- Needed: a seat behind a cabinet door that carries the dust seal and gives the door's locks something to pull on.
- Depths count from the outer face of the cabinet wall, which is 2 mm steel sheet.
- Wall opening: 508 mm wide, 898 mm high.
- Door: a folded pan, flush outside, with 3 mm gap all round. Its 2 mm rim ends 18 mm deep.
- Seal: hollow foam profile, 10 mm wide and 6 mm high when free. It should work at about 4 mm.
- Locks: two, 50 mm from the free edge of the opening, 202 and 695 mm above its lower edge. Each cam pulls from behind at 24 mm depth and reaches to 12 mm from that free edge.
- Hinge nuts behind the wall begin 8.5 mm outside the opening's hinged edge.
- Quantity: 150 a year, in a hall with cardboard dust.

The depths settle the section. The cams pull at 24 mm, so the back of the land lies there. With 2 mm sheet the foam sits at 22 mm, and the door's rim at 18 mm squeezes it from 6 to 4 mm.

I make it as one laser-cut frame of DC01 with a flange bent along each edge. The flanges run forward to the wall's inner face and are welded to it. They stand 4 mm outside the opening, which leaves the full width for the foam and keeps 4.5 mm from the hinge nuts.

The lip reaches 22 mm inwards from the opening's edge. The foam takes the outer 10 mm, and the door's rim meets it 3 to 5 mm in. The cams overlap the lip by 10 mm from behind.

The inner window, 464 × 854 mm, has 5 mm corner radii. The bent corners are welded and dressed so that dust finds no gap there.

The model, in OpenSCAD:

```openscad
/*
Front door land, seen from inside the cabinet: x runs towards the opening's free edge, and the opening's lower edge is at y = 300.
z = 0 is the land's back, 24 mm behind the wall's outer face; the wall lies towards -z.
*/

$fn = 96;
eps = 0.01;

SHEET = 2;
BEND_R = 2;
BEND = SHEET + BEND_R;
DOOR_Z = [300, 1198];
FRONT_DOOR_X = [-312, 196];
LAND_DEPTH = 24;
LAND_LIP = 22;

function arc(r, from, to, steps = $fn / 4) =
    [for (i = [0 : steps]) let (a = from + (to - from) * i / steps) [r * cos(a), r * sin(a) - BEND]];

// The section of a bent sheet: x points out of the sheet's edge, y = 0 is its outer face.
module bent(depth) {
    polygon(concat(
        [[-1, 0]],
        arc(BEND, 90, 0),
        [[BEND, -depth], [BEND_R, -depth]],
        arc(BEND_R, 0, 90),
        [[-1, -SHEET]]
    ));
}

// Bends a flange off the edge a-b of a counter-clockwise sheet whose outer face is z = 0.
module flange(a, b, depth) {
    along = b - a;
    translate(b)
        rotate([0, 0, atan2(along.y, along.x) - 90])
            rotate([90, 0, 0])
                linear_extrude(norm(along))
                    bent(depth);
}

// A sheet with a flange on each edge; face: its flat part, inside the bends.
// Where a seal bears, the corners are welded and dressed; drawn open.
module pan(face, depth) {
    translate([0, 0, -SHEET])
        linear_extrude(SHEET)
            polygon(face);
    for (i = [0 : len(face) - 1])
        flange(face[i], face[(i + 1) % len(face)], depth);
}

seen = [
    [-FRONT_DOOR_X[0], DOOR_Z[1]],
    [-FRONT_DOOR_X[1], DOOR_Z[1]],
    [-FRONT_DOOR_X[1], DOOR_Z[0]],
    [-FRONT_DOOR_X[0], DOOR_Z[0]]
];

difference() {
    pan(seen, LAND_DEPTH - SHEET);
    translate([0, 0, -SHEET - eps])
        linear_extrude(SHEET + 2 * eps)
            offset(r = 5)
                offset(delta = -LAND_LIP - 5)
                    polygon(seen);
}
```
